Turning a 20 mm half-shaft by 12 to 19° trips the breaker. We need the lever on it through which button, coil and interlock do so. It must be quick: the contacts have to open within 80 ms.

Positions count from the shaft's axis; the last figure is the distance from the side plate beside it.
- Button, 10 mm across, pushes backward: 93 below, tip 10.3 in front; 22.
- Coil plunger, 6 mm across, pushes down with 150 N: 54 in front, tip 7.5 above; 18. It needs 2.5 mm of free run.
- Interlock finger, 3 mm thick, lifts 14.4 mm: 44 behind, 5 below; 2.
- Return spring, 10 mm across, pushes up: 38 in front, 5 below; 13.
- Switch plunger, 8 mm across, pressed upward as the shaft turns: 11 behind, 15 above; 12.5.
- Cross hole through the shaft, 5 mm, for a spring pin: rises toward the front at 50° to the level; 13.

Stay 0.5 mm off the side plate. 400 a year.

Five neighbours act on this lever in different planes, 2 to 22 mm from the side plate. A 24 mm wide lever that starts 1 mm off the plate meets them all, so one outline serves through the full width, and it can be milled from plate.

Aluminium 6061-T6 has a third of steel's density, so the coil has less to accelerate. The load allows it: 150 N × 39 mm at the hub's edge is 5.9 N m, and the arm's 10 × 24 mm section (400 mm³) sees 15 MPa.

The level arm runs from 62 mm in front to 52 mm behind. Being 10 mm thick, it leaves the plunger its 2.5 mm of free run and meets spring and interlock finger below. Another 10 mm arm hangs 103 mm down to the button, with a web in the front corner. A flat pad on the hub, 15 mm above the axis, works the switch.

The hub is 30 mm across, reamed to 20. A 5 mm cross hole for a spring pin comes out on bare hub, clear of arms and pad.

The model, in OpenSCAD:

```openscad
// Trip paddle. The pad on its hub works the latch switch.
// x runs backward and y up from the shaft's axis; z = 0 is mid-width, and the side plate lies at z = 13.
// AXLE, TRIP, BUTTON_Z and BUTTON_TIP count from the cabinet's front and the floor.

$fn = 96;

function polar(radius, angle) = radius * [cos(angle), sin(angle)];

AXLE = [130, 604];
HALF_D = 20;
TRIP = AXLE + polar(90, 122);
PADDLE_W = 24;
BUTTON_Z = 587;
BUTTON_TIP = 72;
COIL_ARM = 54;
PADDLE_T = 10;
PADDLE_HUB_D = 30;
PADDLE_PIN = 130;
TRIP_ARM = 44;
eps = 0.1;

// The shapes as one outline, with its inside corners rounded.
module blended(radius) {
    offset(r = -radius) offset(delta = radius) children();
}

module rounded(u0, u1, v0, v1, radius) {
    offset(r = radius) offset(delta = -radius)
        translate([u0, v0]) square([u1 - u0, v1 - v0]);
}

module pad(width, height, radius) {
    hull() {
        square([width, height - radius]);
        square([width - radius, height]);
        translate([width - radius, height - radius]) circle(radius);
    }
}

// The button pushes its hanging arm and the coil its front arm; the interlock finger lifts its tail.
module paddle(tail) {
    t = PADDLE_T / 2;
    arm = BUTTON_TIP - TRIP.x;

    difference() {
        linear_extrude(PADDLE_W, center = true)
            blended(6.5) {
                circle(d = PADDLE_HUB_D);
                rounded(arm, arm + PADDLE_T, BUTTON_Z - TRIP.y - 10, 0, 2);
                rounded(-COIL_ARM - 8, tail, -t, t, 2);
                pad(20, PADDLE_HUB_D / 2, 2);
                polygon([[0, 0], [-28, 0], [-5, -23]]);
            }
        cylinder(d = HALF_D, h = PADDLE_W + 2 * eps, center = true);
        rotate([0, 90, PADDLE_PIN])
            cylinder(d = 5, h = 2 * PADDLE_HUB_D, center = true);
    }
}

paddle(TRIP_ARM + 8);
```
